This part loads the needle seal of a spray gun and is tightened from time to time through an open window in the body.

Distances are rearward from the back face of the seal, along the needle's axis:
- On the seal lies a hard O-ring, 4 × 1.5 mm, to be squeezed to about 1.1 mm with some 90 N.
- Chamber: 8.0 mm core, threaded M9 × 1 from 1 to 10.5 mm.
- From 10.5 to 12 mm there is a body wall with a 9.5 mm hole; then the window, 25 mm long.
- The next part on the needle begins at 31.5 mm and is fitted afterwards from the same window. It is 13.5 mm long.
- Needle 4 mm thick, sliding; it must not be touched.
- An open spanner must still grip after 1 mm of take-up.
- Solvent drips, up to 80 °C; 800 a year.

The nose and thread enter through the 9.5 mm hole; the hexagon stays in the window. At 8 mm across flats, with its corners turned to 9 mm, it is no wider than the thread, so the gland is turned from round 303 stainless and its hexagon milled.

A plain nose, 7.7 mm across and 3.3 mm long, runs in the chamber's core and presses the O-ring squarely. The M9 × 1 thread follows, with over 5 mm engaged for a load of only 90 N. One turn is 1 mm, so the O-ring's squeeze of about 0.4 mm is 3/8 of a turn past first touch, easy to judge with a spanner.

At 17 mm the gland enters the window easily. Its hexagon starts about 2 mm clear of the wall, so 1 mm of take-up still leaves all 4 mm of it free. The bore is 4.3 mm, clear of the needle. It is tumbled and passivated.

CAD program (CadQuery, mm):

```python
"""Gland, z rearward from its nose, which stands about 1.1 mm behind the seal's back face when tightened."""

from math import ceil, cos, radians, tan
import cadquery as cq

M9 = (9, 1)  # diameter, pitch


def relief(thread):
    """Diameter and width of the groove that a male thread runs out into."""
    d, pitch = thread
    return round(d - 1.3 * pitch, 1), ceil(round(15 * pitch, 1)) / 10


def hex_head(body, flats, z0, z1):
    """Mills a hexagon on a round."""
    waste = (
        cq.Workplane("XY", origin=(0, 0, z0))
        .circle(flats)
        .polygon(6, flats / cos(radians(30)))
        .extrude(z1 - z0)
    )
    return body.cut(waste)


NEEDLE_HOLE = 4.3
SCREW_AF, SCREW_CORNERS, SCREW_HEX = 8, 9, 4
GLAND_NOSE, GLAND_L = 3.3, 17

thread_d = M9[0]
root, width = relief(M9)
shoulder = GLAND_L - SCREW_HEX
face = SCREW_AF - 0.2
rise = (SCREW_CORNERS - face) / 2 * tan(radians(30))

# Outline (diameter, z), in the order of rising z
GLAND = [
    (root - 0.2, 0),
    (root, 0.1),
    (root, GLAND_NOSE),
    (thread_d, GLAND_NOSE + (thread_d - root) / 2),
    (thread_d, shoulder - width),
    (root, shoulder - width),
    (root, shoulder),
    (SCREW_CORNERS, shoulder),
    (SCREW_CORNERS, GLAND_L - rise),
    (face, GLAND_L),
]

gland = (
    cq.Workplane("XZ")
    .polyline([(0, 0), *((d / 2, z) for d, z in GLAND), (0, GLAND_L)])
    .close()
    .revolve(360, (0, 0, 0), (0, 1, 0))
)
gland = hex_head(gland, SCREW_AF, shoulder, GLAND_L)
gland = gland.faces("<Z").workplane(origin=(0, 0, 0)).hole(NEEDLE_HOLE)

result = gland
```
